Spray must not fly out ahead of a robot's roller brush. The brush has a sheet hood, and a curtain hangs from its front lip. Design the curtain for the shortest hood.

- The hood is 251.5 mm long. Its lip is 2 mm aluminium sheet, hangs 45 mm down from a fold, and may be drilled.
- Ribs 8 mm thick stand behind the lip at both ends.
- At one end a 23 mm gap for an arm follows, then the next hood, whose curtain reaches 6 mm into the gap. This gap should be narrowed but stay open for the arm's movement in assembly.
- At the other end nothing may stand out past the hood.
- Measured down the lip, the glass is 159 mm from the fold at work and 148 mm at the arm's lowest. The curtain must never touch it.
- It meets sun, water and knocks from module frames, and must give way.
- Quantity: 300 a year.

A curtain that gives way and springs back calls for a thin plastic sheet. I take 2 mm polypropylene, which takes up no water, and cut it flat by laser, so no tool is needed. It must be a UV-stabilised grade for outdoor use: plain polypropylene goes brittle in the sun and would then crack at a knock instead of giving way.

It starts 2 mm below the fold and is 143 mm high, so its edge lies 145 mm down. That leaves about 14 mm above the glass at work and 3 mm at the arm's lowest.

The sheet is 257.5 mm long: flush with the hood at the free end, and 6 mm past it at the arm. With the next curtain's 6 mm, 11 mm of the gap stays open. The lower corners are rounded to 20 mm, so they don't catch on frames.

Three holes lie 34 mm below the fold, on the lip. The middle one, 5.5 mm, takes a screw. The outer two, 4.2 mm, take rivets and sit 35 mm in from the hood's ends, clear of the ribs.

The model, in build123d:

```python
"""Short flap."""

from functools import cache
from build123d import *

CLEAR = {3: 3.4, 4: 4.5, 5: 5.5, 6: 6.6, 8: 9, 10: 11}
TRACK_Y = 365
PLATE_T = 5
PLATE_IN = 51
PLATE_OUT = PLATE_IN + PLATE_T
CORE_T = 12
GASKET_SQUEEZED = 0.5
COVER_T = 5
COVER_IN = CORE_T / 2 + GASKET_SQUEEZED
ARM_FACE = COVER_IN + COVER_T
SPACER_L = 10
DISC_T = 8
BRACKET_T = 10
BUSH_FLANGE = 1.5
DISC_OUT = ARM_FACE + SPACER_L + DISC_T
ARM_OFFSET = DISC_OUT + BUSH_FLANGE + BRACKET_T  # from the side plate to the middle of the arm
IDLE_ARM_Y, DRIVE_ARM_Y = -TRACK_Y - PLATE_OUT - ARM_OFFSET, TRACK_Y - PLATE_OUT - ARM_OFFSET
HALF_WIDTH = 725
HOODS = {"Short": (-HALF_WIDTH, IDLE_ARM_Y - ARM_FACE), "Middle": (IDLE_ARM_Y + ARM_FACE, DRIVE_ARM_Y - ARM_FACE),
         "Long": (DRIVE_ARM_Y + ARM_FACE, HALF_WIDTH)}
FLAP_T, FLAP_H, FLAP_TOP, FLAP_R, FLAP_FIX, FLAP_INSET, FLAP_LAP, RIVET_HOLE = 2, 143, 2, 20, 34, 35, 6, 4.2


def hood_length(kind):
    return HOODS[kind][1] - HOODS[kind][0]


def flap_holes(kind):
    """(diameter, place): a screw in the middle, and rivets beside it."""
    middle = hood_length(kind) / 2
    shares = (-1, -0.5, 0.5, 1) if kind == "Middle" else (-1, 1)
    return [(CLEAR[5], middle)] + [(RIVET_HOLE, middle + share * (middle - FLAP_INSET)) for share in shares]


def flap_blank(kind):
    """x runs along the hood, y down from the fold of its lip; the flap laps over the gap at each arm."""
    x0, x1 = -FLAP_LAP * (kind != "Long"), hood_length(kind) + FLAP_LAP * (kind != "Short")
    with BuildSketch() as blank:
        with Locations((x0, FLAP_TOP)):
            Rectangle(x1 - x0, FLAP_H, align=Align.MIN)
        fillet(blank.vertices().group_by(Axis.Y)[-1], FLAP_R)
        for d, x in flap_holes(kind):
            with Locations((x, FLAP_FIX)):
                Circle(d / 2, mode=Mode.SUBTRACT)
    return blank.sketch


def flap(kind):
    with BuildPart() as sheet:
        extrude(flap_blank(kind), FLAP_T)
    return sheet.part


@cache
def make_short_flap():
    return flap("Short")


result = make_short_flap()
```
